Two of these plates stand under the tray of a tilting dough board. They carry it on a hinge near its foot and a clamp bolt near its head. Datum: the hinge axis; y runs up the slope, z square to it.

- The tray is 2 mm stainless sheet, its underside at z = 17.
- Cross ribs under it, 3 mm thick and 16 mm deep, have their middles at y = −18, 120, 270 and 396.
- Hinge: bushes of 11.8 mm diameter.
- Clamp: an M8 bolt through a fixed 25 mm square post, at y = 335, z = −60 with the board at 30°. The board must tilt from there 0.5° steeper and 10° flatter.
- The plates' inner faces stand 25.6 mm apart; this gap must come out right without measuring.
- Load: up to 390 N square to the tray, anywhere between hinge and clamp, and up to 113 mm to one side.
- Washed and wiped daily; 800 a year.

A curved slot about the hinge gives the tilt: radius 340 mm, 8.4 mm wide, long enough for 10.5°. A flat plate can hold hinge and slot in one piece, so it is laser cut from 3 mm 304, with its edges brushed.

It runs between the end ribs and is notched for the two middle ones. The notch at y = 120 leaves 14 mm of depth. A load right above it gives 390 × 120 × 215 / 335 = 30 N m, about 150 MPa on two plates, without counting the tray. A load to one side also needs the tray and its ribs; this is to be tested.

Two 20 mm tabs fit slots in the tray and set the gap before welding. The 12 mm hinge holes are drilled in line afterwards.

The slot sits in a lobe that hangs below the plate. It is slender enough to spring inward, so the wing nut can close the 0.6 mm of play on the post; with the board at 30° this should take some 200 N. At 10° flatter the bolt sits only 18 mm below the tray instead of 77, where the plate is far stiffer: its give falls at least with the square of that lever, so it takes 200 × (77 / 18)² = some 3700 N or more, and the wing nut gives about 2000. As drawn, the nut doesn't close the play there. Shim washers must go on the bolt between plate and post, as many as slip in; whether the nut then closes the rest at 10° flatter is to be tested.

CAD program (FreeCAD, mm):

```python
"""Cheek."""

import math

import FreeCAD as App
import Part
from FreeCAD import Vector

CLEARANCE = {3: 3.4, 4: 4.5, 5: 5.5, 6: 6.6, 8: 8.4, 10: 10.5}
SLOPE = 30
TILT_DOWN = 10
TILT_UP = 0.5
STRUT_YS = (89, 152)
BOARD_AT = (-15, 276)
BOARD_T = 12
TRAY_T = 2
CHEEK_T = 3
CHEEK_EDGE = 13
RIB_H = 16
RIB_T = 3
RIB_YS = (-213, -75, 75, 201)
HINGE_AT = (-195, -31)
LOCK_Z = 267
CHEEK_TAB, CHEEK_TAB_YS = 20, (-175, 140)  # in slots of the tray, which set the gap between the cheeks
HINGE_D = 12
UP = Vector(0, 0, 1)


def sin(degrees):
    return math.sin(math.radians(degrees))


def cos(degrees):
    return math.cos(math.radians(degrees))


def pair(span, middle=0):
    return middle - span / 2, middle + span / 2


def panel(x0, x1, y0, y1):
    return Part.makeBox(x1 - x0, y1 - y0, CHEEK_T, Vector(x0, y0, 0))


def on_board(y, z):
    """A point of the side view, in the board's own y and z."""
    dy, dz = y - BOARD_AT[0], z - BOARD_AT[1]
    return dy * cos(SLOPE) + dz * sin(SLOPE), dz * cos(SLOPE) - dy * sin(SLOPE)


TRAY_Z = -BOARD_T - TRAY_T


def make_slot(hinge, low, middle, high, width):
    """A slot with round ends, along the arc about the hinge."""
    r = width / 2

    def beside(point, out):
        return point + (point - hinge).normalize() * out

    low_end = low + UP.cross(hinge - low).normalize() * r
    high_end = high + UP.cross(high - hinge).normalize() * r
    arcs = [
        Part.Arc(beside(low, r), beside(middle, r), beside(high, r)),
        Part.Arc(beside(high, r), high_end, beside(high, -r)),
        Part.Arc(beside(high, -r), beside(middle, -r), beside(low, -r)),
        Part.Arc(beside(low, -r), low_end, beside(low, r)),
    ]
    return Part.Face(Part.Wire([arc.toShape() for arc in arcs])).extrude(UP * CHEEK_T)


def make_cheek():
    """Drawn flat: x runs up the slope and y square to the tray. The origin lies on the board's top face, not on the hinge, which is at HINGE_AT.
    Lies between the end ribs and is notched for the other two. Its slot lets the board's head down.
    The lobe round the slot is springy: with the board at 30°, some 200 N of the wing nut's 2000 close the play to the post; 10° flatter it takes more than the nut gives, so shim washers on the bolt must fill the play."""
    hinge = Vector(*HINGE_AT, 0)
    reach = Vector(*on_board(STRUT_YS[1], LOCK_Z), 0) - hinge
    foot, head, deep = RIB_YS[0] + RIB_T / 2, RIB_YS[-1] - RIB_T / 2, hinge.y - CHEEK_EDGE
    low, middle, high = (hinge + App.Rotation(UP, turn).multVec(reach) for turn in (-TILT_UP, 0, TILT_DOWN))
    points = [
        Vector(foot, TRAY_Z, 0),
        Vector(foot, TRAY_Z - RIB_H, 0),
        Vector(hinge.x - 8, deep, 0),
        Vector(RIB_YS[2] - 30, deep, 0),
        low + Vector(-CHEEK_EDGE, -10, 0),
        low + Vector(CHEEK_EDGE, -CHEEK_EDGE, 0),
        Vector(head, TRAY_Z - RIB_H, 0),
        Vector(head, TRAY_Z, 0),
    ]
    cheek = Part.Face(Part.makePolygon(points + points[:1])).extrude(UP * CHEEK_T)
    corners = [e for e in cheek.Edges if e.BoundBox.ZLength > CHEEK_T / 2 and e.CenterOfMass.y < deep + 1]
    cheek = cheek.makeFillet(5, corners)
    cheek = cheek.cut(make_slot(hinge, low, middle, high, CLEARANCE[8]))
    for y in RIB_YS[1:-1]:
        cheek = cheek.cut(panel(*pair(RIB_T + 0.2, y), TRAY_Z - RIB_H, TRAY_Z))
    for y in CHEEK_TAB_YS:
        cheek = cheek.fuse(panel(*pair(CHEEK_TAB, y), TRAY_Z, -BOARD_T - 0.2))
    cheek = cheek.cut(Part.makeCylinder(HINGE_D / 2, CHEEK_T, hinge))
    return cheek.removeSplitter()


result = make_cheek()
Part.show(result)
```
